A small keypad housing is a bent sheet with open ends, fixed to the front of an 8 mm upright plate. Design the piece that closes an end and holds the sheet to the plate. Each housing needs two, and we build 80 housings a year, so 160 pieces.

Measured from the plate's front face, the inside of the sheet is 38.2 mm deep at its floor and 24.5 mm at its ceiling, with a straight sloping front between. Floor and ceiling are 64 mm apart. The bends have an inside radius of 1.5 mm.

Circuit boards begin at least 7 mm in from the sheet's ends. The sheet, with its boards, must come off forwards while this piece stays on the plate. The plate's back can be reached before the machine is closed.

The load is a finger on the keys, 2.5 N. The outside is wiped with 70% ethanol.

The sheet's inside gives the outline, so what remains to choose is thickness and fixing. I laser-cut the piece from 6 mm 6061 aluminium and anodise it against the ethanol.

Six millimetres leaves at least 1 mm to the circuit boards. It also leaves 1.5 mm of metal on each side of an M3 thread in the edge, so no brackets or nuts are needed.

Two threads in the rear edge, 32 mm apart, take screws from behind the plate. One thread in the top edge and one in the bottom edge, 12 mm from the plate, take the sheet's screws. With those out at both ends, the sheet pulls off forwards and this piece stays.

The two front corners have a 2 mm radius. That is more than the sheet's 1.5 mm, so the piece seats on the flats and does not ride on the bends.

All threads are at mid-thickness and nothing is handed, so one design serves both ends.

The model, in OpenSCAD:

```openscad
// Pod end.

$fn = 96;

PITCH = 0.5;    // M3
COVER_T = 1.5;
POD_Z = [150, 217];
POD_D = 40;
POD_LEAN = 12;
POD_END = 6;
POD_FEET = [166, 198];
POD_SCREW = 12;
CORNER_R = 2;

high = POD_Z[1] - POD_Z[0];
eps = 0.01;

// Blind thread up from the origin, drilled three pitches deeper.
module tap(m, depth) {
    translate([0, 0, -eps]) {
        cylinder(d = m, h = depth + eps);
        cylinder(d = m - PITCH, h = depth + 3 * PITCH + eps);
    }
}

// Corners of the pod's section, from its lower rear edge.
function pod_outline(inset = 0, rear = 0) = [
    [rear, inset],
    for (z = [inset, high - inset])
        [POD_D - z * tan(POD_LEAN) - inset / cos(POD_LEAN), z],
    [rear, high - inset]
];

// The section with its front corners rounded and its rear ones sharp.
module side() {
    intersection() {
        offset(r = CORNER_R) offset(delta = -CORNER_R)
            polygon(pod_outline(COVER_T, rear = -2 * CORNER_R));
        square([POD_D, high]);
    }
}

difference() {
    rotate([90, 0, 90])
        linear_extrude(height = POD_END, center = true)
            side();

    for (z = POD_FEET)
        translate([0, 0, z - POD_Z[0]])
            rotate([-90, 0, 0])
                tap(3, 7);

    translate([0, POD_SCREW, COVER_T])
        tap(3, 8);
    translate([0, POD_SCREW, high - COVER_T])
        rotate([180, 0, 0])
            tap(3, 8);
}
```
